On each side of a small tracked loader this plate closes the outside of the track beam and carries the outer ends of two track rollers; 80 are needed a year. Taking the rear roller's axle as datum, the second axle lies 217 mm ahead at the same height, and each 25 mm shaft ends in the plane of the beam channel's outer face and takes an M12 bolt; the channel's wall stops 78 mm above the datum, an end plate closes the beam 117 mm behind it, the next side plate begins 294.5 mm ahead, the track runs 75 mm below, and a spanner must reach a grease valve through an opening from 4 mm behind to 130 mm ahead, 73 to 121 mm up. It lives in stones and wet spoil, and each bolt may carry 2.2 kN upward.

Two bolt holes, a notch and welded edges are all this plate needs, so it stays flat: 10 mm S355, laser cut and painted, with no machining. A 12 mm bolt bearing on 10 mm of plate at 2.2 kN gives 18 MPa, so the thickness is there for stones rather than for the rollers.

The top edge stands 88 mm above the axles and laps the channel's wall by 10 mm. That leaves a ledge for a fillet weld from outside and forgives small errors in height. The bottom edge is 27 mm below the axles, which leaves 20 mm of steel under each 13.5 mm hole and 48 mm of air above the track. The rear edge butts against the end plate, and the front edge stops 3 mm short of the next plate.

A notch 134 mm long and 15 mm deep in the top edge forms the lower part of the valve's opening. The outer corners are rounded by 3 mm.

The model, in build123d:

```python
"""Rear skirt. x points to the rear and z up; the rear roller's axle, the brief's datum, is at x = 198, z = 107."""

import math
from build123d import *

TREAD_R = 172
PATH_R = 140
AXLE_Z = TREAD_R
BEAM_REAR = 315
BEAM_LEDGE = 195
BEAM_LOW = 80
SKIRT_T = 10
SKIRT_SEAM = -95
WINDOW_X, WINDOW_Z = (68, 202), (180, 228)
ROLLER_XS = (-334, -19, 198)
ROLLER_D = 150
ROLLER_Z = AXLE_Z - PATH_R + ROLLER_D / 2


def sind(angle):
    return math.sin(math.radians(angle))


def cosd(angle):
    return math.cos(math.radians(angle))


def tand(angle):
    return math.tan(math.radians(angle))


def step(point, length, angle):
    return point[0] + length * cosd(angle), point[1] + length * sind(angle)


def heading(a, b):
    return math.degrees(math.atan2(b[1] - a[1], b[0] - a[0]))


def face_through(bends):
    """A face from (way in, middle, way out) of each corner, joined by straight lines."""
    edges = []
    for (a, m, b), (c, _, _) in zip(bends, bends[1:] + bends[:1]):
        if math.dist(a, b) > 1e-6:
            edges.append(Edge.make_three_point_arc(a, m, b))
        if math.dist(b, c) > 1e-6:
            edges.append(Edge.make_line(b, c))
    face = Face(Wire(edges))
    return face if face.normal_at().Z > 0 else -face


def contour(*corners, radius=0):
    """A polygon; a corner (x, y, r) is rounded by r, the others by radius."""
    bends = []
    for before, here, after in zip(corners[-1:] + corners[:-1], corners, corners[1:] + corners[:1]):
        r, come, go = here[2] if len(here) > 2 else radius, heading(before, here), heading(here, after)
        turn = (go - come + 180) % 360 - 180
        back = r * tand(abs(turn) / 2)
        middle = step(here, r / cosd(turn / 2) - r, come + turn / 2 + math.copysign(90, turn))
        bends.append((step(here, -back, come), middle, step(here, back, go)))
    return face_through(bends)


def holes(places, diameter):
    """A round face at each place."""
    return [Face(Wire.make_circle(diameter / 2, Plane((x, y, 0)))) for x, y in places]


def beam_window():
    (x0, x1), (z0, z1) = WINDOW_X, WINDOW_Z
    return contour((x0, z0), (x1, z0), (x1, z1), (x0, z1), radius=5)


with BuildPart() as skirt:
    with BuildSketch(Plane.XZ):
        add(contour((SKIRT_SEAM + 1.5, BEAM_LEDGE), (SKIRT_SEAM + 1.5, BEAM_LOW), (BEAM_REAR, BEAM_LOW), (BEAM_REAR, BEAM_LEDGE), radius=3))
        add([beam_window(), *holes([(x, ROLLER_Z) for x in ROLLER_XS[1:]], 13.5)], mode=Mode.SUBTRACT)
    extrude(amount=SKIRT_T / 2, both=True)

result = skirt.part
```
